Inside the rubber side handle of a tamper, this part carries the hand's pull to a clamp on the pole: 250 N across its axis, 130 mm from the clamp's face. The clamp offers a flat boss, 25 mm across, tapped M16 x 1.5 with 18.5 mm of depth before the pole, and the joint is tightened to 80 N·m so that vibration can't loosen it. The rubber is moulded on from 9 to 201 mm from that face, 44 mm thick at first and 31 to 37 mm where the hand lies, and must neither turn nor pull off; plan for 400 a year.

The stud's relief groove, 13.7 mm across, is the weak point. Tightening gives 80 / (0.2 × 0.016) = 25 kN, or 170 MPa, and the hand adds 250 × 130 / 252 mm³ = 129 MPa. 42CrMo4 carries this with a reserve for shocks.

The core is sawn from 22 mm hexagon bar and turned, so the spanner's faces cost no milling. The first 9 mm of hexagon stays bare for the spanner. The rest, up to 45 mm, lies in the rubber and stops it turning.

From there the core tapers to 20 mm round, leaving at least 5.5 mm of rubber under the hand, and ends at 170 mm. Two grooves of 17 mm diameter near the end keep the rubber from pulling off. The stud is 18 mm long, just short of the pole. A phosphate finish protects the steel.

The model, in CadQuery:

```python
"""Side grip core."""

import math

import cadquery as cq

STUD_D, STUD_L, CORE_D, CORE_L = 16, 18, 20, 170  # M16 x 1.5, tightened to 80 Nm
CORE_AF, CORE_HEX_L = 22, 45  # the hexagon takes a spanner where it is bare, and keys the rubber against turning
STUD_RELIEF, CORE_KEYS = (13.7, -3, 0), [(17, 135, 141), (17, 151, 157)]  # thread relief, and keys for the rubber

# The relief is round-bottomed; its arc meets the stud's surface at relief_z -+ relief_h
relief_d, relief_start, relief_end = STUD_RELIEF
relief_r = (relief_end - relief_start) / 2
relief_z = (relief_start + relief_end) / 2
relief_h = math.sqrt(relief_r**2 - (relief_d / 2 + relief_r - STUD_D / 2) ** 2)

core = (
    cq.Workplane("XZ")
    .moveTo(0, -STUD_L)
    .lineTo(STUD_D / 2, -STUD_L)
    .lineTo(STUD_D / 2, relief_z - relief_h)
    .threePointArc((relief_d / 2, relief_z), (STUD_D / 2, relief_z + relief_h))
    .lineTo(STUD_D / 2, 0)
    .lineTo((CORE_AF - 0.5) / 2, 0)
    .lineTo((CORE_AF + 4) / 2, 1.3)
    .lineTo((CORE_AF + 4) / 2, CORE_HEX_L)
    .lineTo(CORE_D / 2, CORE_HEX_L + 6)
    .lineTo(CORE_D / 2, CORE_L)
    .lineTo(0, CORE_L)
    .close()
    .revolve(360, (0, 0, 0), (0, 1, 0))
    .faces("<Z").edges().chamfer(1.2)
    .faces(">Z").edges().chamfer(1)
)

# Spanner flats
hexagon = (
    cq.Workplane("XY", origin=(0, 0, -STUD_L))
    .polygon(6, CORE_AF / math.cos(math.pi / 6))
    .extrude(STUD_L + CORE_L)
)
core = core.intersect(hexagon)

for d, start, end in CORE_KEYS:
    groove = cq.Workplane("XY", origin=(0, 0, start)).circle(CORE_D).circle(d / 2).extrude(end - start)
    core = core.cut(groove)

result = core
```
